- Keeps a 9 V block battery in place inside an amplifier box on a moving robot.
- Battery: lies flat; body at most 46.4 long, 26.5 wide and 17.5 mm thick. Some makes are 2 mm narrower and thinner.
- Its studs and snap connector stick out about 6 mm at one end, with wires beyond.
- The box's floor has two M3 clearance holes on the battery's long axis, 30 mm from its middle at the plain end and 36 mm at the stud end. Screws come from below, with nuts 4 mm high on top.
- A foam cushion under the box's lid presses on the battery.
- It must go in and out by hand, without tools, many times.
- 2 wanted per year.

Two spring arms and two low stops are enough, since the lid's cushion does the pressing. I print it solid in PETG, which bends without snapping, standing on its base.

The end stops are 46.8 mm apart, so the longest body fits with 0.4 mm to spare. They are only 2.5 mm high, below the snap connector, and their tops slope to guide the battery in.

The arms are 20 mm wide and 1.4 thick, with 0.8 mm barbs just above a 17.5 mm battery. Passing the barb strains an arm by 3 × 1.4 × 0.8 / (2 × 18.4²) = 0.5 per cent. This matters because the arms bend across the printed layers. Thinner batteries end below the barbs, and there the cushion holds them.

The base is 1.4 mm thick and runs out to the two screw holes as a 9 mm wide strip.

The model, in build123d:

```python
"""Battery cradle. Two barbed arms keep a 9 V block between end stops, and the lid's cushion presses it down."""

from build123d import *

M3_CLEAR = 3.4
BATTERY_SIZE = (26.5, 45.5, 17.5)
CRADLE_WALL, CRADLE_EAR_Y, BARB = 1.4, (-30, 36), 0.8
CRADLE_L, END_STOP_H = 46.8, 2.5  # for the longest body of IEC 60086-2, 46.4
CUT = Mode.SUBTRACT

half, length, high = BATTERY_SIZE[0] / 2, CRADLE_L / 2, CRADLE_WALL + BATTERY_SIZE[2] + 0.1
with BuildPart() as cradle:
    with BuildSketch():
        RectangleRounded(2 * (half + CRADLE_WALL), 2 * (length + CRADLE_WALL), 1)
        with Locations((0, sum(CRADLE_EAR_Y) / 2)):
            SlotCenterToCenter(CRADLE_EAR_Y[1] - CRADLE_EAR_Y[0], 9, rotation=90)
        with Locations(*((0, y) for y in CRADLE_EAR_Y)):
            Circle(M3_CLEAR / 2, mode=CUT)
    extrude(amount=CRADLE_WALL)
    with BuildSketch(Plane.YZ):
        top = CRADLE_WALL + END_STOP_H
        Polygon((length, 0), (length + CRADLE_WALL, 0), (length + CRADLE_WALL, top), (length + 0.6, top), (length, top - 1), align=None)
        mirror(about=Plane.YZ)
    extrude(amount=8, both=True)
    with BuildSketch(Plane.XZ):
        Polygon((half, 0), (half + CRADLE_WALL, 0), (half + CRADLE_WALL, high + 3), (half + 0.6, high + 3), (half - BARB, high + BARB), (half, high), align=None)
        mirror(about=Plane.YZ)
    extrude(amount=10, both=True)

result = cradle.part
```
